This part is the foot of a concrete-filled machine base; we build 20 a year. Take its centre as datum, x across and y along.

A hollow steel box, 1,026 x 1,038 mm outside with 22 mm corner radii, stands on it. Two ribs, 25 mm thick, run across the box at y = ±207 and divide it into three bays. With the base upside down, each bay is filled with concrete through this part, and air must escape.

M16 floor anchors stand at (±178, ±535) and (±529, ±178). M20 x 25 levelling screws work at (±527, ±533) and raise the 1,400 kg machine by up to 8 mm before grouting; on an uneven floor two of them may carry it all. Stay within 1,250 x 1,350 mm. The shop floor is dry, with some mineral oil.

Anchors and levelling screws lie outside the box, so the plate must project as a flange. At 1,094 x 1,106 mm it stands out 34 mm all round.

It is plasma-cut from mild steel, which welds readily to the box, and finishes 25 mm thick; the underside is faced after welding. If two corner screws carry everything, each takes 6.9 kN about 29 mm from the box's corner. Across 114 mm of plate that bends it to about 17 MPa. The thickness also gives the M20 screws a long thread.

The eight anchor holes are 17.5 mm, with 26 mm spot faces 1 mm deep. Each spot face starts only 3 mm from the box, so the weld stops short there.

Six 100 mm holes serve the concrete, two to a bay: one to pour through, one to vent.

The model, in CadQuery:

```python
"""Floor plate."""

import cadquery as cq

MOAT_W = 948
MOAT_L = 960
FLOOR_OUT, FLOOR_T = 73, 25
ANCHOR_OUT, ANCHOR_D, ANCHOR_PITCH, ANCHOR_SEAT = 55, 17.5, 356, (26, 1)  # for M16 socket screws; the box's weld stops short of each seat
LEVEL_OUT, LEVEL_MOUTH = 53, 24  # the corner screws lift the base up to 8; it is then grouted and anchored
FILL_D, FILL_PITCH = 100, (800, 400)
COARSE = {4: 0.7, 5: 0.8, 6: 1, 8: 1.25, 10: 1.5, 12: 1.75, 20: 2.5, 24: 3}
M = {d: (d, pitch) for d, pitch in COARSE.items()}


def row(pitch, count=2):
    return [(k - (count - 1) / 2) * pitch for k in range(count)]


def round_moat(out, along):
    """Points on all four sides, at a distance outside a centred rectangle of MOAT_W x MOAT_L."""
    return [(a, y) for y in row(MOAT_L + 2 * out) for a in along] + [(x, a) for x in row(MOAT_W + 2 * out) for a in along]


ANCHORS = round_moat(ANCHOR_OUT, row(ANCHOR_PITCH))
LEVELLERS = [(x, y) for x in row(MOAT_W + 2 * LEVEL_OUT) for y in row(MOAT_L + 2 * LEVEL_OUT)]


floor = (
    cq.Workplane("XY")
    .box(MOAT_W + 2 * FLOOR_OUT, MOAT_L + 2 * FLOOR_OUT, FLOOR_T, centered=(True, True, False))
    .edges("|Z")
    .fillet(3)
    .faces(">Z")
    .workplane(origin=(0, 0, 0))
    .pushPoints(ANCHORS)
    .cboreHole(ANCHOR_D, *ANCHOR_SEAT)
    .faces(">Z")
    .workplane(origin=(0, 0, 0))
    .pushPoints(LEVELLERS)
    .cskHole(M[20][0], LEVEL_MOUTH, 90)
    .faces(">Z")
    .workplane(origin=(0, 0, 0))
    .rarray(*FILL_PITCH, 2, 3)  # with the base upside down, each bay is filled through one and vents through the other
    .hole(FILL_D)
)

result = floor
```
